For the anticlockwise rotors of a 205 g quadcopter, two blades to a rotor. Measure from the rotor shaft, and down from the hub's underside, in millimetres.

The blade hangs on a round pin of the hub, 3 in diameter and 2.2 long, 6.3 from the shaft. A screw with a 4.4 washer closes the pin's end. The blade must turn freely, 78° back and 85° ahead, to yield in a knock and to fold. The hub is an oval, 16.8 long and 11.2 wide, on a stem 5.6 in diameter round the shaft; the blade stops against the stem at either end of its swing. Spinning throws it straight.

Two blades lift 0.5 N in hover at 3,830 rpm; top speed is 4,500. Neighbouring shafts are 200 apart. A motor cap stands 10.6 below the hub's underside, between 10 and 25 from the shaft, and the blade must pass over it even when swung back.

Clockwise blades look similar, so the assembler needs a mark to feel. It will hit walls and furniture. 400,000 a year.

Hitting furniture calls for a plastic that bends and recovers, so the blade is moulded in PP. It is also light: at about 1.7 g, centred some 40 mm out, it pulls 15 N on the pin at 4,500 rpm. The eye, 6.2 mm across and 2 mm high, carries that at about 15 / 6 = 2.5 MPa.

The tip is 85.4 mm from the shaft, which leaves 29 mm between neighbouring rotors. Low speed needs area, so the chord is about 28 mm near the root and 14 mm at the tip. Pitch falls from 18° to about 8°, because the tip moves faster. The section is cambered and thins from 1.6 to 0.9 mm.

The trailing edge lies about 9 mm below the hub's underside at its lowest. At rest the eye's play lets the blade droop by 2°, which is another 0.8 mm there, and so it clears the motor cap by about 0.8 mm.

The eye has 0.2 mm of play on the pin, across and along. One round pip under the blade marks the hand.

The part in CadQuery (millimetres):

```python
"""Blade CCW. x runs out along the blade from the rotor shaft, and y toward its leading edge; z runs up, and the hub's underside is at z = 48.6."""

import math
import cadquery as cq

LEAD_IN = 0.3
POD_TOP = 30.5
ROTOR_R = 85
HUB_TOP = 51
HUB_PLATE = 48.6
BLADE_PIVOT, BLADE_PIN, BLADE_EYE, PIN_END, BLADE_PLAY = 6.3, 3, 6.2, 46.4, 0.2
BLADE_PLAN = [(5, 2.7, 0), (20, 10.6, 25), (ROTOR_R + 0.4, 6, 5.5), (ROTOR_R + 0.4, -7.6, 5.5), (25, -19.2, 9), (16, -10.7, 25), (4.4, -2.3, 0)]
BLADE_ROWS = [(2, 48, 1, 1.6), (13, 47.4, 13, 1.45), (24, 48.6, 18, 1.35), (35, 48.4, 16.6, 1.25), (46, 48, 14, 1.15),
              (57, 47.8, 11.8, 1.1), (68, 47.8, 10, 1), (79, 47.8, 8.8, 0.95), (90, 47.8, 8, 0.9)]  # radius, height, pitch, thickness; at rest the blade hangs lower, by its eye's play
BLADE_CAMBER, BLADE_EDGE, BLADE_SPAN = 65, 0.75, (-21, 13)
PIP_D = 1.6


def outline(plan, z):
    """The closed outline at height z through corners (x, y, radius), of which the first is sharp."""
    points = [cq.Vector(x, y) for x, y, _ in plan]
    sketch = cq.Workplane("XY", origin=(0, 0, z)).moveTo(points[0].x, points[0].y)
    for k in range(1, len(plan)):
        here, radius = points[k], plan[k][2]
        come = (here - points[k - 1]).normalized()
        go = (points[(k + 1) % len(points)] - here).normalized()
        turn = come.getAngle(go)
        reach, bulge = radius * math.tan(turn / 2), radius / math.cos(turn / 2) - radius
        start, end = here - come * reach, here + go * reach
        middle = here + (go - come).normalized() * bulge
        sketch = sketch.lineTo(start.x, start.y)
        if radius:
            sketch = sketch.threePointArc((middle.x, middle.y), (end.x, end.y))
    return sketch.close()


def post(x, y, d, z0, z1):
    """A round post, d across, from z0 up to z1."""
    return cq.Workplane("XY", origin=(x, y, z0)).circle(d / 2).extrude(z1 - z0)


def camber_point(row, c):
    """The point (y, z) of a section's camber line that lies c ahead of the blade's axis."""
    _, height, pitch, _ = row
    return c, height + c * math.tan(math.radians(pitch)) - c * c / (2 * BLADE_CAMBER)


def blade_line(row, share):
    """Trailing, middle and leading point of a section, share of its thickness above the camber line."""
    across = (BLADE_SPAN[0], sum(BLADE_SPAN) / 2, BLADE_SPAN[1])
    line = []
    for c, t in zip(across, (BLADE_EDGE, row[3], BLADE_EDGE)):
        y, z = camber_point(row, c)
        line.append((y, z + share * t))
    return line


def blade_section(row):
    top, bottom = blade_line(row, 0.5), blade_line(row, -0.5)
    return (
        cq.Workplane("YZ", origin=(row[0], 0, 0))
        .spline(top, parameters=[0, 1, 2])
        .lineTo(*bottom[-1])
        .spline(bottom[::-1], parameters=[0, 1, 2])
        .close()
        .val()
    )


def make_blade_ccw():
    """A blade that turns anticlockwise, with its pip. Swung back to its stop it still passes over the motor's cap."""
    eye_top = HUB_PLATE - BLADE_PLAY
    bore = BLADE_PIN + BLADE_PLAY
    lead_in = cq.Solid.makeCone(
        bore / 2 + LEAD_IN, bore / 2 - 0.1, LEAD_IN + 0.1,
        cq.Vector(BLADE_PIVOT, 0, eye_top), cq.Vector(0, 0, -1),
    )
    y, z = camber_point(BLADE_ROWS[3], 0)
    pip = cq.Solid.makeCone(
        PIP_D / 2, PIP_D / 2 - 0.3, 1.2,
        cq.Vector(BLADE_ROWS[3][0], y, z), cq.Vector(0, 0, -1),
    )
    return (
        cq.Workplane(obj=cq.Solid.makeLoft([blade_section(row) for row in BLADE_ROWS]))
        .intersect(outline(BLADE_PLAN, POD_TOP).extrude(HUB_TOP + 2 - POD_TOP))
        .cut(post(BLADE_PIVOT, 0, 16.4, eye_top - 0.1, HUB_TOP))
        .union(post(BLADE_PIVOT, 0, BLADE_EYE, PIN_END, eye_top))
        .cut(post(BLADE_PIVOT, 0, 4.9, PIN_END - 2, PIN_END))
        .cut(post(BLADE_PIVOT, 0, bore, PIN_END, eye_top))
        .cut(cq.Workplane(obj=lead_in))
        .union(cq.Workplane(obj=pip))
    )


result = make_blade_ccw()
```
